- Rear end of a very small motor in a robot's wrist: it carries the rotor's rear bearing and the encoder.
- Datum: rear end of the motor sleeve; lengths run forward into the motor.
- Sleeve: bore Ø27, 4 mm deep, ending in a step.
- Bearing: 8 × 12 × 3.5, its front face at 4 mm; the shaft's shoulder touches the inner ring there.
- Windings: begin at 4.5 mm, between 8.4 and 11.8 mm radius. Their leads, 2 mm thick together, with an insulating sleeve round them, must come out to the rear.
- Encoder: Ø17, sits on the rear face, centred.
- Up to 5500 rpm; the bearing carries the rotor's weight and, when the gear drives back, a light thrust to the rear.
- Needed: 120 a year.

Only 4 mm of length is available between the encoder and the sleeve's step, and the bearing takes 3.5 mm of it. The shield is therefore a plain disc of 6061, turned from bar, with the bearing let in from the front. The 0.5 mm left behind it forms a lip with a Ø10.8 opening, which touches the outer ring only.

There is no room for screws, and the load does not call for them. The disc is 0.02 mm smaller than the sleeve's bore: close enough to centre the bearing, with space for a film of adhesive. It stands against the sleeve's step, which sets its depth.

A 3 mm hole at 10.5 mm radius lets the leads out. There it opens opposite the windings, passes outside the encoder's 8.5 mm radius, and leaves 1.5 mm of metal to the rim.

The part in CadQuery (millimetres):

```python
"""Tool end shield. z runs forward from the wrist's centre; the datum, the motor sleeve's rear end, is at z = 35."""

import math
import cadquery as cq

SNUG = 0.02
MR128_BORE, MR128_OD, MR128_WIDTH = 8, 12, 3.5
BACK, SHIELD, SHIELD_D = 35, 39, 27


def polar(r, angle, centre=(0, 0)):
    return centre[0] + r * math.cos(math.radians(angle)), centre[1] + r * math.sin(math.radians(angle))


def outer_land(bore, od):
    return od - 0.3 * (od - bore)


result = (
    cq.Workplane("XY", origin=(0, 0, BACK))
    .circle((SHIELD_D - SNUG) / 2)
    .extrude(SHIELD - BACK)
    .faces(">Z")
    .workplane()
    .cboreHole(outer_land(MR128_BORE, MR128_OD), MR128_OD, MR128_WIDTH)
    .faces(">Z")
    .edges()
    .chamfer(0.3)
    .faces(">Z")
    .workplane(origin=(0, 0, SHIELD))
    .pushPoints([polar(10.5, 105)])
    .hole(3)
)
```
